Two uprights carry the body of a wheeled laminator, one at each end. Heights are above the floor.

- Below: a foot made of 40 x 60 mm steel tube, lying front to back, its top at 145 mm.
- Above: a folded steel saddle, its underside at 700 mm, with flanges 46 mm apart inside. A 6 mm hole in its top lets air out.
- Toward the other upright: two horizontal tubes, 50 mm high and 25 mm wide, centred at 222 and 525 mm. Their ends are welded shut against this part.
- Loads: half of a 138 kg machine, and a 200 N pull to the front at 1,097 mm, which may fall on one upright alone.
- The welded stand is powder coated and baked, so no air may be trapped.
- 2,400 a year.

The forward pull sets the section. At the foot it bends the upright by 200 × 952 mm = 190 N·m. A 40 x 60 x 2 mm S235 tube with its long side front to back has about 6,100 mm³ to resist this, so it sees some 31 MPa. The 40 mm side passes between the saddle's flanges with 3 mm to spare each way, and matches the foot's width.

It is sawn square at both ends, 555 mm long, to stand between foot and saddle, and everything is welded.

The two horizontal tubes would be sealed by their welds. A 6 mm hole in the inner wall behind each, 77 and 380 mm from the bottom, lets their air into the upright and out through the saddle's hole during baking. The holes are drilled in a jig.

The part in CadQuery (millimetres):

```python
"""Post. The origin is at the middle of its bottom end, 145 mm above the floor; -X points to the other upright."""

import cadquery as cq

foot_z = 85
saddle_z = 703
beam_zs = (222, 525)
tube_wall = 2
tube_r = 4
leg_w = 40
leg_d = 60
breather_d = 6  # vents the welded posts and beams
saddle_t = 3
post_z = foot_z + leg_d
post_l = saddle_z - saddle_t - post_z


def make_box_tube(w, h, length):
    bore = (
        cq.Workplane("XY")
        .box(w - 2 * tube_wall, h - 2 * tube_wall, length)
        .edges("|Z")
        .fillet(tube_r - tube_wall)
    )
    return cq.Workplane("XY").box(w, h, length).edges("|Z").fillet(tube_r).cut(bore)


breathers = (
    cq.Workplane("YZ", origin=(-leg_w / 2, 0, 0))
    .pushPoints([(0, z - post_z) for z in beam_zs])
    .circle(breather_d / 2)
    .extrude(tube_wall)
)

post = (
    make_box_tube(leg_w, leg_d, post_l)
    .translate((0, 0, post_l / 2))
    .cut(breathers)
)

result = post
```
